Heavy work at the end of a jig grinder's table can tip the cross slide off its ways. A hook on each side of the leadscrew holds it down. Sizes in mm; x from the screw's axis outward, z up from the base's top.
- Fixed to the slide's flat front face, free from z 3 to 42 and from x 17 to 100.
- Reaches down into a trough, whose wall is at x 42, and under a grey iron ledge: underside z -10, groove to x 52, groove floor z -20.
- Leadscrew: 28 across, at z -25.
- At full travel the groove ends 11.5 ahead of the slide's face.
- Pull: up to 420 N on one hook; normally none, so it must slide without touching.
- Play under the ledge is set at assembly.
- Travel 267, in dust with little oil.
- 240 a year.

The hook runs just under an iron ledge and rubs on it only when the slide tries to lift. Bronze CuSn12 does that with little oil and spares the base. It is milled from bar.

It is 9.5 mm thick, which stays 2 mm inside the end of the groove at full travel. Both faces are flat, so the same piece turned round serves the other side.

The toe reaches 9 mm under the ledge. It is 9 mm high and bends at the stem, 8 mm from the middle of the contact: 420 x 8 / 127 = 26 MPa. The stem is 14.5 mm wide, 3.5 mm off the trough's wall and 10 mm off the leadscrew. Fillets of 3.3 mm ease both inner corners.

Above the base the hook widens to 42 mm, for two M6 screws side by side that keep it from turning. Their holes are 6.6 mm, so it can be shifted on a feeler to a play of 0.05 mm and then tightened.

CAD program (CadQuery, mm):

```python
"""Keep hook."""

import cadquery as cq

PLAY = 0.05
WAY_GAP = 3
TROUGH_HALF = 42
KEEP_GROOVE = (TROUGH_HALF + 10, (-20, -10))
KEEP_T = 9.5
CLEARANCE = {2: 2.4, 3: 3.4, 4: 4.5, 5: 5.5, 6: 6.6, 8: 9, 10: 11, 12: 13.5, 16: 17.5}

(half, (floor, roof)), stem, shoulder = KEEP_GROOVE, TROUGH_HALF - 3.5, WAY_GAP + 1

# holds the cross slide down when the loaded table overhangs its ways; set with a feeler
part = (
    cq.Workplane("XZ")
    .polyline([
        (24, floor + 1),
        (half - 1, floor + 1),
        (half - 1, roof - PLAY),
        (stem, roof - PLAY),
        (stem, shoulder),
        (66, shoulder),
        (66, 30),
        (24, 30),
    ])
    .close()
    .extrude(KEEP_T / 2, both=True)
)
part = part.edges("|Y and (<X or >X)").fillet(2)
part = part.edges(cq.selectors.BoxSelector((stem - 1, -1, roof - 1), (stem + 1, 1, shoulder + 1))).fillet(3.3)
part = part.edges(cq.selectors.NearestToPointSelector((half - 1, 0, floor + 1))).fillet(1)
part = part.edges(cq.selectors.NearestToPointSelector((half - 1, 0, roof - PLAY))).fillet(0.5)

# Through holes of the keep screws
result = (
    part.copyWorkplane(cq.Workplane("XZ", origin=(0, -KEEP_T / 2, 0)))
    .pushPoints([(36, 18), (56, 18)])
    .hole(CLEARANCE[6])
)
```
